The operator runs a chocolate machine from switches on its cabinet. Design the plate that carries them and closes the cabinet's opening. Datum: the opening's lower left corner.
- The opening is 102 mm wide and 518 mm high.
- The wall has M4 threads at x = -6 and 108, at heights -8, 260 and 528.
- Free wall round it: x from -38 to 142, height from -25 to 545.
- Devices, about 0.9 kg in all: two controllers, 48 mm square with 44.8 mm bodies and 48 × 56 mm clamps behind; nine selectors with 22 mm necks and 30 × 50 mm fronts, which reach 15 mm below the neck's axis and 35 mm above it; a main switch with a 22 mm neck and a 48 mm front; two dials 48 mm across on 10 mm bushes; a pilot lamp with an 8 mm neck.
- 230 V lies behind, so the plate needs an earth connection.
- It is wiped with wet cloths. 40 a year.

Everything here is a hole in a flat sheet, so the panel is laser cut from 2 mm stainless 304, with no folds. It measures 134 × 555 mm and laps over the opening by 16 mm at the sides and 17 to 20 mm at the ends, where six 4.5 mm holes meet the wall's threads.

The opening's width sets the layout. Two 48 mm clamps side by side leave 6 mm, so controllers and dials stand in two columns 50 mm apart, with 2 mm between and beside them. Eight selectors use the same columns in rows 64 mm apart, which leaves 14 mm between their 50 mm fronts. The ninth stands beside the lamp, and the main switch is alone at the bottom.

Necks of 22 mm get 22.3 mm holes, and the controllers' cut-outs are 45.3 mm square. Four 5.4 mm holes take pressed-in M4 nuts, one of them for the earth lead. The other three are spare; screws from the front fill all four, as open threads would let water in to the 230 V.

The model, in build123d:

```python
"""Control panel.

The opening's lower left corner lies at x = 38, z = 746. The plate's back is at y = 0, and its front faces -y.
"""

from build123d import *

SHEET = 2
CLEAR = {3: 3.4, 4: 4.5, 5: 5.5, 6: 6.6, 8: 9, 10: 11}
CLINCH = {4: (5.4, 7.9, 2), 5: (6.4, 8.7, 2), 6: (8.7, 11, 4)}  # hole, body, height
PANEL_X, PANEL_W, PANEL_Z = 89, 134, (729, 1284)
PANEL_COLUMNS = (PANEL_X - 25, PANEL_X + 25)
PANEL_SCREWS = [(PANEL_X + s * 57, z) for s in (-1, 1) for z in (738, 1006, 1274)]
EARTH_SCREWS = [(PANEL_X + s * 37, z) for s in (-1, 1) for z in (755, 1194)]
CONTROLLERS = [(x, 1229) for x in PANEL_COLUMNS]
DIALS = [(x, 1119) for x in PANEL_COLUMNS]
SELECTORS = [(PANEL_X, 1163)] + [(x, 1050 - 64 * k) for k in range(4) for x in PANEL_COLUMNS]
PILOT_AT, MAIN_SWITCH_AT = (116, 1164), (PANEL_X + 5, 787)
DEVICE_HOLE, METER_HOLE = 22.3, 45.3  # IEC 60947-5-1, IEC 61554
CUT = Mode.SUBTRACT
WAYS = {"+x": (1, 0, 0), "-x": (-1, 0, 0), "+y": (0, 1, 0), "-y": (0, -1, 0), "+z": (0, 0, 1), "-z": (0, 0, -1)}


def facing(x, y, z, way="+z"):
    """A plane that looks along way; an upright one has its y upward."""
    return Plane((x, y, z), x_dir={"+x": (0, 1, 0), "-x": (0, -1, 0), "+y": (-1, 0, 0)}.get(way, (1, 0, 0)), z_dir=WAYS[way])


def at(x, y, z, way="+z", spin=0):
    """The place of a piece whose z axis points along way."""
    return facing(x, y, z, way).location * Rot(0, 0, spin)


def block(x0, x1, y0, y1, z0, z1, mode=Mode.ADD):
    with Locations(((x0 + x1) / 2, (y0 + y1) / 2, (z0 + z1) / 2)):
        Box(abs(x1 - x0), abs(y1 - y0), abs(z1 - z0), mode=mode)


def spot_on(axis, along, a, b):
    """A point so far along an axis; a and b are its other two coordinates, in the order x, y, z."""
    return {"x": [along, a, b], "y": [a, along, b], "z": [a, b, along]}[axis]


def rod(d, start, end, spots=((0, 0),), axis="z", mode=Mode.ADD):
    with Locations(*[at(*spot_on(axis, (start + end) / 2, *p), "+" + axis) for p in spots]):
        Cylinder(d / 2, abs(end - start), mode=mode)


def bore(d, start, end, spots=((0, 0),), axis="z"):
    rod(d, start, end, spots, axis, CUT)


def outline(plane, points):
    """A sketch through points; a third number rounds that corner."""
    flat = [p[:2] for p in points]
    turning = sum(a[0] * b[1] - a[1] * b[0] for a, b in zip(flat, flat[1:] + flat[:1]))
    with BuildSketch(plane) as sketch:
        Polygon(*(flat if turning > 0 else flat[::-1]), align=None)
        for a, b, r in (p for p in points if len(p) == 3):
            fillet(sketch.vertices().sort_by_distance((a, b, 0))[0], r)
    return sketch.sketch


def oblong(plane, a0, a1, b0, b1, r=0):
    return outline(plane, [(a, b, r) if r else (a, b) for a, b in ((a0, b0), (a1, b0), (a1, b1), (a0, b1))])


with BuildPart() as panel:
    extrude(oblong(Plane.XZ, PANEL_X - PANEL_W / 2, PANEL_X + PANEL_W / 2, *PANEL_Z, 5), SHEET)
    for x, z in CONTROLLERS:
        block(x - METER_HOLE / 2, x + METER_HOLE / 2, -SHEET, 0, z - METER_HOLE / 2, z + METER_HOLE / 2, CUT)
    for d, spots in ((DEVICE_HOLE, SELECTORS + [MAIN_SWITCH_AT]), (10.2, DIALS), (8.2, [PILOT_AT]), (CLEAR[4], PANEL_SCREWS), (CLINCH[4][0], EARTH_SCREWS)):
        bore(d, -SHEET, 0, spots, "y")

result = panel.part
```
